Keeps water out of the cup that holds a mower's cutter motor.
- Cup: round, 67 mm outside, wall 3.5 mm, flat rim
- Lid: flat over the rim; four screws outside the cup, at 36.8 mm radius, draw it down onto stops that leave a gap of 1.3 mm
- A rubber cable bush fills a 9 mm notch in the rim, about level with it
- Water jets from below, wet grass, vibration at 3,000 rpm, a warm motor
- Opened only for repair
- 20,000 a year

Two moulded faces and a cable bush never lie quite level, so the seal must give easily. Soft closed-cell foam does that with little force. This matters because only four small screws press the lid down, 90° apart, and a hard gasket would bow it between them. The foam must be closed-cell, because open cells would soak up water and pass it into the cup even when squeezed.

The ring is 67 mm outside and 60 mm inside, the full width of the cup's wall. The screws pass outside it, so it needs no holes.

I take 2 mm sheet. In the 1.3 mm gap it is squeezed by 0.7 mm, or 35 %, which leaves some travel for a low spot or the edge of the bush. The lid's stops set that squeeze, so it doesn't depend on how hard the screws are driven.

A flat ring of constant thickness is cut from sheet on a steel-rule die.

CAD program (CadQuery, mm):

```python
"""Cap gasket."""

import cadquery as cq

CASE_WALL = 3.5
GASKET_T = 2
CUP_R = 33.5

result = (
    cq.Workplane("XY")
    .circle(CUP_R)
    .circle(CUP_R - CASE_WALL)
    .extrude(GASKET_T)
)
```
